This compound gear sits in the middle of a greased reduction drive, between two acetal gears. z = 0 is the top of its pin's boss.

- Pin: fixed, steel, 2 mm across. Boss 4.4 mm across.
- Far thrust face: z = 10.5, 6.2 mm across, with a pocket 4.6 mm across and 0.5 mm deep.
- Input: 14-tooth pinion, module 0.6, shift +0.3, at 15 mm, z = 1.55 to 5.85. Below it, on the same axis, a wheel of 9.85 mm tip radius ends at z = 1.55.
- Output: 32-tooth wheel, module 0.8, shift -0.3, at 18 mm, z = 6.35 to 10.35.
- Pressure angle 20 degrees.
- Stall torque 0.17 N m; 665 rpm, both ways.
- 600,000 a year.

Both partners are acetal, and acetal on acetal wears and squeaks. I choose nylon with 30% glass, which also adds strength. Glass can scour the softer partner, so the mesh depends on its grease.

The distances call for 36 teeth at module 0.6 and 13 at module 0.8. The wheel is 3 mm wide, from z = 2.45 to 5.45, and so passes 0.9 mm from the wheels above and below. The pinion runs from there to the far thrust face and covers its partner's 4 mm. In a stall it carries 172 / 5.2 = 33 N before losses, or about 33 / (4 × 0.8 × 0.3) = 34 MPa.

A slim hub, 4.6 mm across, reaches down past the neighbouring wheel to the boss. It makes the 2.1 mm bore 10.2 mm long, so the wheel rocks little. The wheel is cored from below to a 1.6 mm web, which keeps the section even and the teeth round. The disc gate sits at the pinion's end, over the pocket.

CAD program (CadQuery, mm):

```python
"""Gear B, on its own axis. Here z = 0 lies 12.45 above the top of the pin's boss, so the boss ends at z = -12.45."""

import math
import cadquery as cq


def polar(radius, angle):
    return (radius * math.cos(math.radians(angle)), radius * math.sin(math.radians(angle)))


DRAFT = 1
LEAD_IN = 0.3
INSIDE_R = 0.5
MESH_B = (0.6, 14, 36, -16)
MESH_C = (0.8, 13, 32, 46)
PRESSURE_ANGLE = 20
SHIFT = 0.3  # added on each pinion, taken off each wheel
ROOT_ROUND = 0.25  # of the module
BACKLASH = 0.06  # off each tooth
B_WHEEL = (-10, -7)
C_WHEEL = (-6.1, -2.1)
HUB_TOP = C_WHEEL[1]
SHORT_HUB = (-12.3, HUB_TOP)
GEAR_WEB = 1.6
GEAR_RIM = 2.7  # modules
HUB_D = 4.6
GEAR_BORE = 2.1


def turned(profile):
    """A body of revolution about an upright axis, from (radius, z) points."""
    return cq.Workplane("XZ").polyline(profile).close().revolve(360, (0, 0, 0), (0, 1, 0))


def slope(height, draft=DRAFT):
    return abs(height) * math.tan(math.radians(draft))


def post(diameter, start, end):
    """A drafted boss: the diameter holds at z = start."""
    return turned([(0, start), (diameter / 2, start), (diameter / 2 - slope(end - start), end), (0, end)])


def seat(diameter, mouth, foot):
    """A bore with a lead-in at its mouth."""
    r, inward = diameter / 2, math.copysign(LEAD_IN, foot - mouth)
    return turned([(0, mouth), (r + LEAD_IN, mouth), (r, mouth + inward), (r, foot), (0, foot)])


def root_radius(module, teeth, shift):
    return module * (teeth / 2 - 1.25 + shift)


def tip_radius(module, teeth, shift):
    return module * (teeth / 2 + 1 + shift)


def toothed(module, teeth, shift, foot, top):
    """Involute teeth, the first on +X."""
    alpha = math.radians(PRESSURE_ANGLE)
    pitch, root, tip = module * teeth / 2, root_radius(module, teeth, shift), tip_radius(module, teeth, shift)
    base = pitch * math.cos(alpha)
    thickness = module * (math.pi / 2 + 2 * shift * math.tan(alpha)) - BACKLASH

    def half(radius):
        roll = math.acos(min(base / radius, 1))
        return math.degrees(thickness / 2 / pitch + math.tan(alpha) - alpha - math.tan(roll) + roll)

    low, step = max(base, root + ROOT_ROUND * module), 360 / teeth
    flank = [low + (tip - low) * part for part in (0, 0.15, 0.4, 0.7, 1)]

    blank = cq.Workplane("XY", origin=(0, 0, foot)).moveTo(*polar(low, -half(low)))
    for k in range(teeth):
        middle = k * step
        blank = (
            blank.spline([polar(r, middle - half(r)) for r in flank[1:]], includeCurrent=True)
            .threePointArc(polar(tip, middle), polar(tip, middle + half(tip)))
            .spline([polar(r, middle + half(r)) for r in flank[-2::-1]], includeCurrent=True)
            .threePointArc(polar(root, middle + step / 2), polar(low, middle + step - half(low)))
        )
    return blank.close().extrude(top - foot)


def wheel_of(mesh, foot, top):
    return toothed(mesh[0], mesh[2], -SHIFT, foot, top)


def pinion_of(mesh, foot, top):
    return toothed(mesh[0], mesh[1], SHIFT, foot, top)


def dish(mesh, inner, face, floor):
    """The ring that cores a gear wheel out between hub and rim."""
    outer, lean = root_radius(mesh[0], mesh[2], -SHIFT) - GEAR_RIM * mesh[0], slope(floor - face, 2 * DRAFT)
    ring = turned([(inner, face), (outer, face), (outer - lean, floor), (inner + lean, floor)])
    return ring.faces(">Z").edges().fillet(INSIDE_R)


result = (
    wheel_of(MESH_B, *B_WHEEL)
    .union(pinion_of(MESH_C, B_WHEEL[1], HUB_TOP))
    .cut(dish(MESH_B, HUB_D / 2, B_WHEEL[0], B_WHEEL[1] - GEAR_WEB))
    .union(post(HUB_D, B_WHEEL[0], SHORT_HUB[0]))
    .cut(seat(GEAR_BORE, *SHORT_HUB))
)
```
